Each of the two coils in a small stepper motor needs a flat yoke on its inner side, carrying five poles into the rotor's bore. Two of these yokes lie back to back, one turned over about the X axis, and their poles must then stand 18° apart.

Measure from the motor axis and the yoke's back:
- The can round it is 6.5 mm inside. Its poles also number five, and yours go midway between them, at -9° + 72° steps. Its floor is 2.05 mm above your back.
- The can's wall is open at ±90°, with a seat 3.42 mm wide and 0.3 mm deep. Nothing may pass 3.0 mm there.
- At 180° a plastic terminal block hangs on the yoke. Its socket is 3.42 mm wide at 2.70 mm from the axis and 3.02 mm at 2.35 mm.
- The magnet is 3.2 mm across and needs 0.2 mm of air.

Resin is moulded round the yoke. Steel temperature is 80 °C. Yearly need: 2,000,000.

This is a flux path with three locating jobs, all of which a flat blank can do. I stamp it from 0.3 mm DC01 in a progressive die: star, five claws bent up in one stroke, then the outline. Punching and bending make the steel a poorer path for flux, so it is then annealed for an hour at 800 °C in inert gas. Last, it gets 3 µm of nickel.

The first claw stands at -9°. Turned over about X it comes to +9°, so one piece serves both coils and gives the 18° by itself.

The claws' inner faces are 1.8 mm from the axis, for the 0.2 mm air gap. They are 1.7 mm high, which leaves 0.35 mm to the can's floor, and taper from 1.2 to 0.4 mm.

The rim is 6.48 mm across and centres the can with 0.01 mm a side. Tabs 3.4 mm wide fill the seats at ±90° and stop at 2.9 mm. At 180° the rim is cut back to a dovetail, 3.4 mm at its end and 3.0 mm at its neck. It is wider outside, so the block cannot pull off outward.

The model, in OpenSCAD:

```openscad
// Inner yoke. Its back lies on z = 0, the seam of the cans.

$fn = 96;
eps = 0.01;

CLAWS = 5;
CLAW_PITCH = 360 / CLAWS;
STEP = CLAW_PITCH / 4;  // 18 degrees: one full step, and the offset between the phases
BORE_D = 3.6;
CLAW_H = 1.7;
CLAW_ROOT_W = 1.2;
CLAW_TIP_W = 0.4;
BEND_R = 0.15;
YOKE_CLAW_AT = -STEP / 2;  // both halves are alike: turned over about X, the claws stand one step on
CAN_D = 7.0;
FLATS = 5.8;  // across the ends of the two tabs
YOKE_T = 0.3;
YOKE_TAB_W = 3.4;
YOKE_D = 6.48;  // centres a can
YOKE_GAP_R = 2.4;
BLOCK_FOOT = 2.7;
DOVETAIL_W = 3.4;
DOVETAIL_NECK = 3.0;
DOVETAIL_L = 0.35;

// Points of an arc about c, from angle a to angle b.
function arc(c, r, a, b, n = 24) =
    [for (i = [0:n]) c + r * [cos(a + (b - a) * i / n), sin(a + (b - a) * i / n)]];

// Distance from the axis at which a claw of sheet t starts to bend.
function claw_root(t) = BORE_D / 2 + t + BEND_R;

// Side view of a claw: its foot out to gap_r, a right-angled bend and the upright.
module claw_section(t, gap_r) {
    knee = t + BEND_R;
    centre = [claw_root(t), knee];
    polygon(concat(
        arc(centre, knee, 180, 270),
        [[gap_r, 0], [gap_r, t]],
        arc(centre, BEND_R, 270, 180),
        [[BORE_D / 2 + t, CLAW_H + eps], [BORE_D / 2, CLAW_H + eps]]
    ));
}

// One tapered claw at +X, bent up from a sheet that lies on z = 0.
module raised_claw(t, gap_r) {
    knee = t + BEND_R;
    intersection() {
        rotate([90, 0, 0])
            linear_extrude(CLAW_ROOT_W + 2 * eps, center = true)
                claw_section(t, gap_r);
        translate([BORE_D / 2 - eps, 0, 0])
            rotate([90, 0, 90])
                linear_extrude(gap_r - BORE_D / 2 + 2 * eps)
                    polygon([
                        [-CLAW_ROOT_W / 2, -eps], [CLAW_ROOT_W / 2, -eps],
                        [CLAW_ROOT_W / 2, knee], [CLAW_TIP_W / 2, CLAW_H],
                        [-CLAW_TIP_W / 2, CLAW_H], [-CLAW_ROOT_W / 2, knee]
                    ]);
    }
}

// The tongue of a yoke that carries the terminal block.
module dovetail() {
    end = DOVETAIL_W / 2;
    neck = DOVETAIL_NECK / 2;
    translate([-BLOCK_FOOT, 0])
        polygon([
            [0, -end], [DOVETAIL_L, -neck], [DOVETAIL_L + eps, -neck],
            [DOVETAIL_L + eps, neck], [DOVETAIL_L, neck], [0, end]
        ]);
}

module yoke_outline() {
    corner = YOKE_T / 6;
    intersection() {
        union() {
            circle(d = YOKE_D);
            offset(r = corner)
                square([YOKE_TAB_W - 2 * corner, FLATS - 2 * corner], center = true);
        }
        translate([DOVETAIL_L - BLOCK_FOOT, -FLATS / 2])
            square([CAN_D, FLATS]);
    }
    dovetail();
}

module yoke() {
    difference() {
        linear_extrude(YOKE_T) yoke_outline();
        translate([0, 0, -eps]) cylinder(r = YOKE_GAP_R, h = YOKE_T + 2 * eps);
    }
    for (i = [0:CLAWS - 1])
        rotate([0, 0, YOKE_CLAW_AT + i * CLAW_PITCH])
            raised_claw(YOKE_T, YOKE_GAP_R);
}

yoke();
```
